This wheel drives a rubber track on a small indoor robot. The datum is the track's middle plane; outward is positive.

- Track: 6.54 mm link pitch, belt 1.2 thick, with a central window in each link 3.9 long × 3.5 wide. Inside it, shoulders 1.2 high stand 7 apart and lugs 2.4 high stand 12.2 apart. It wraps only 27° of the wheel.
- At 50 rpm the track must run at 75 mm/s or more; at 0.1 N m it must pull at least 5.5 N.
- A drive disc, 21 across, meets the wheel at −0.3. Its central ring is 9.4 across, tapering to 8, and 0.9 high.
- Four 4-40 × 6.35 screws on a 15 mm circle, heads 5.5 across, must bite 4 mm into the disc.
- A central screw with a 4.9 head is fitted through the wheel.
- Stalled pull 17 N, possibly on one tooth.
- 6,000 a year.

Sixteen teeth move the track 16 × 6.54 = 104.6 mm a turn. That gives 87 mm/s at 50 rpm and 6.0 N at 0.1 N m, inside both limits.

Moulding in ABS forms teeth, rim and seat in one shot. Each tooth is 2.7 mm long at the root and 2.8 mm wide, which leaves 1.2 mm and 0.7 mm of play in the window. Its flanks stand at only 10° where the belt bears, so the belt doesn't ride up, and then run to a 0.7 mm tip that finds the next window. With 17 N on one tooth, root shear is 17 / (2.7 × 2.8) = 2.2 MPa.

The belt lies on a 5.2 mm band between the shoulders, and the 8.8 mm rim runs between the lugs. A tapered recess centres the wheel on the disc's ring. Raised pads put the screw heads at +2, so 4.05 mm of each screw enters the disc. The 7 mm bore passes the central screw.

CAD program (CadQuery, mm):

```python
"""Sprocket."""

from math import radians, tan
import cadquery as cq

DRAFT = 1
SCREW_HOLE = 3.2
BELT_T = 1.2
SPROCKET_TEETH, SPROCKET_D, SPROCKET_TIP_D, SPROCKET_RIM_D = 16, 32, 36.8, 27.5
SPROCKET_W, SPROCKET_BAND_W, SPROCKET_WALL, SPROCKET_BORE = 8.8, 5.2, 1.1, 7
TOOTH_ROOT, TOOTH_TIP, TOOTH_W = 2.7, 0.7, 2.8
TOOTH_FLANK = 10  # where the belt bears; friction keeps it from riding up so steep a flank
WEB_BACK, WEB_FRONT, PAD_FRONT, PAD_D = -0.3, 1.5, 2, 6.2
HORN_RING_D, HORN_RING_TOP_D, HORN_RING_H = 9.4, 8, 0.9
HORN_SCREW_R = 7.5


def lean(height, angle=DRAFT):
    return abs(height) * tan(radians(angle))


def outline(points):
    """A sketch through (x, y) corners; a third number rounds that corner."""
    corners = [p[:2] for p in points]
    sketch = cq.Sketch().polygon(corners + corners[:1])
    for x, y, r in (p for p in points if len(p) == 3):
        sketch = sketch.reset().vertices(cq.selectors.NearestToPointSelector((x, y, 0))).fillet(r)
    return sketch.reset()


def rim_profile(band_d, rim_d, band_w, rim_w, wall, web):
    """Half section of a rim with its raised band, from the web's back round to the web's front, drafted away from Z = 0."""
    band, rim, inner = band_d / 2, rim_d / 2, rim_d / 2 - wall
    half = [(band - lean(band_w / 2), band_w / 2, 0.3), (rim, band_w / 2), (rim - lean((rim_w - band_w) / 2), rim_w / 2, 0.4), (inner + lean(rim_w / 2), rim_w / 2, 0.3)]
    back = [(p[0], -p[1], *p[2:]) for p in reversed(half)]
    return [(inner, web[0], 0.4), *back, (band, 0), *half, (inner, web[1], 0.4)]


root, tip, seat = SPROCKET_D / 2, SPROCKET_TIP_D / 2, HORN_RING_H + 0.1
profile = outline([(SPROCKET_BORE / 2, PAD_FRONT), (SPROCKET_BORE / 2, WEB_BACK + seat), (HORN_RING_TOP_D / 2, WEB_BACK + seat), (HORN_RING_D / 2 + 0.1, WEB_BACK),
                   *rim_profile(SPROCKET_D, SPROCKET_RIM_D, SPROCKET_BAND_W, SPROCKET_W, SPROCKET_WALL, (WEB_BACK, WEB_FRONT)),
                   (HORN_RING_D / 2 + 0.8, WEB_FRONT), (HORN_RING_D / 2 + 0.8, PAD_FRONT)])
flank = [(root - 0.5, TOOTH_ROOT / 2 + lean(0.5, TOOTH_FLANK)), (root + BELT_T, TOOTH_ROOT / 2 - lean(BELT_T, TOOTH_FLANK), 1), (tip, TOOTH_TIP / 2)]
tooth = (
    cq.Workplane("XY", origin=(0, 0, -TOOTH_W / 2))
    .placeSketch(outline(flank + [(p[0], -p[1], *p[2:]) for p in reversed(flank)]))
    .extrude(TOOTH_W)
)

sprocket = cq.Workplane("XZ").placeSketch(profile).revolve(360, (0, 0, 0), (0, 1, 0))
for i in range(SPROCKET_TEETH):
    sprocket = sprocket.union(tooth.rotate((0, 0, 0), (0, 0, 1), i * 360 / SPROCKET_TEETH))

pads = (
    cq.Workplane("XY", origin=(0, 0, WEB_FRONT))
    .polarArray(HORN_SCREW_R, 0, 360, 4)
    .circle(PAD_D / 2)
    .extrude(PAD_FRONT - WEB_FRONT)
)
sprocket = (
    sprocket.union(pads)
    .copyWorkplane(cq.Workplane("XY", origin=(0, 0, PAD_FRONT)))
    .polarArray(HORN_SCREW_R, 0, 360, 4)
    .hole(SCREW_HOLE)
)

result = sprocket
```
